- The rubbing tip of a stick-slip drive: it grips a carriage on the slow stroke and slides on the fast one.
- Seat: round, Ø2.9 and 0.2 deep, in an aluminium head. Measure heights from its floor.
- Counterface: lapped alumina strip, 4 mm wide, at height 0.6.
- Pressed on with 9.7 N, falling to 6.7 N after 0.3 mm of wear. The grip must still hold 1 N then.
- Slip about 1.6 µm, up to 5,000 times a second; carriage travel 51.6 mm.
- Runs dry, in air and in rough vacuum, at 0 to 55 °C.
- The head moves with every step, so mass counts.
- Quantity: 300 a year.

To hold 1 N with 6.7 N behind it, the pair needs a friction of 0.15, dry, in air and in vacuum. Silver-nickel on alumina is chosen because the soft alloy passes to the strip and back, so the contact comes to rub on its own film in both. The friction and the wear rate remain to be tested.

The pad is a plain disc, Ø2.8 × 0.6 mm. That leaves 0.05 mm of glue all round in the seat and 0.6 mm of strip on either side. Mean pressure is 9.7 / 6.2 = 1.6 MPa. It stands 0.4 mm proud, so 0.3 mm of wear still keeps the head off the strip.

It is turned and parted off hard-drawn rod, then lapped on both faces: one to bed in the seat, the other to meet the strip flat. A disc needs no turning to an angle when it is bonded.

CAD program (CadQuery, mm):

```python
"""Friction pad. Its rubbing face lies at z = 0 and the seat's floor at z = -0.6."""

import cadquery as cq

PAD_D = 2.8
PAD_T = 0.6

result = cq.Workplane("XY").circle(PAD_D / 2).extrude(-PAD_T)
```
